A cord in a robot's forearm leaves a servo rod downward and must be turned back up to an adjuster. This part holds the sheave that turns it, below an aluminium deck. Distances are from the rod's axis, and down from the deck's underside.

- Sheave: 7.2 mm across, 2.3 wide, on a 2 mm pin 7.8 long; its axis is 6.8 out and 31 down.
- The 0.6 mm cord runs down at 3.6 out and up at 10 out, with up to 80 N in each run.
- The deck is 7 thick and has one 2.4 mm hole, 5 out.
- The rod's tab reaches 5.3 out and sweeps from 12 to 25.5 down.
- The adjuster, 4 mm across at 10 out, may stand 2.3 below the deck. Three more like it stand on the rod's axis and, to one side, 6 over at 8.5 out and 6.9 over at 2.6 out.
- To the other side stands a wrist actuator, 16 across, its axis 12.5 over at 10.5 out; it rises to 21 down.
- The rod and the cord eye on its end are 5 across; the eye rises to 6 down.
- The servo's case begins 37.5 down.
- Yearly need: 50.

Both runs of the cord pull upward, so 160 N press the post against the deck and its screw only locates it. That load suits printed PA12, which also gives the stepped side profile without tooling.

The post is 7.8 mm wide, as long as the pin. A 2.7 mm slot leaves the sheave 0.2 mm on each side, between cheeks 2.55 mm thick. The pin's hole is reamed to 2.03 mm after printing, and the pin is glued in, as nothing else keeps it there.

The profile threads between its neighbours. The neck starts 5.7 mm out, 0.4 mm clear of the tab. Its outer face at 9.4 mm clears the rising cord by 0.3 mm, and near the deck it steps in to 7.7 mm to miss the adjuster.

The load line, 6.8 mm out, falls within the seat (3 to 7.7 mm), so the post does not tip. Stress beside the screw hole is about 13 MPa. A 1.7 mm pilot takes a 2.2 mm tapping screw from above.

The part in CadQuery (millimetres):

```python
"""Idler post. Stands down from the deck, and carries the sheave that turns the cord back up.
The rod's axis is the z axis, outward is -y, and the deck's underside lies at z = DECK_Z."""

import cadquery as cq

TAPPING_PILOT = 1.7
DECK_Z = 147
TAB_REACH = 3.6
IDLER_D = 6.4
IDLER_Z = 116
TONGUE_W = 7.8
ROLLER_W = 2.3
LINK_PIN_D = 2

IDLER_Y, IDLER_SCREW_Y = -TAB_REACH - IDLER_D / 2, -5
SHEAVE_D = IDLER_D + 0.8
POST_SIDE = [(IDLER_Y - 2.6, IDLER_Z - 2.8), (IDLER_Y + 2.6, IDLER_Z - 2.8), (IDLER_Y + 2.6, IDLER_Z + 2), (IDLER_Y + 1.1, IDLER_Z + 5), (IDLER_Y + 1.1, DECK_Z - 9),
             (-3, DECK_Z - 7.5), (-3, DECK_Z), (IDLER_Y - 0.9, DECK_Z), (IDLER_Y - 0.9, DECK_Z - 3), (IDLER_Y - 2.6, DECK_Z - 5)]

post = (
    cq.Workplane("YZ")
    .polyline(POST_SIDE)
    .close()
    .extrude(TONGUE_W / 2, both=True)
    .edges("|X")
    .edges("<Z")
    .fillet(2)
)

sheave_slot = (
    cq.Workplane("XY", origin=(0, -6, IDLER_Z - 5))
    .rect(ROLLER_W + 0.4, 12)
    .extrude(SHEAVE_D / 2 + 5.5)
)

post = (
    post.cut(sheave_slot)
    .faces(">Z")
    .workplane(origin=(0, IDLER_SCREW_Y, DECK_Z))
    .hole(TAPPING_PILOT, 6.8)
    .faces("<X")
    .workplane(origin=(-TONGUE_W / 2, IDLER_Y, IDLER_Z))
    .cskHole(LINK_PIN_D + 0.03, 2.4, 90)
)

result = post
```
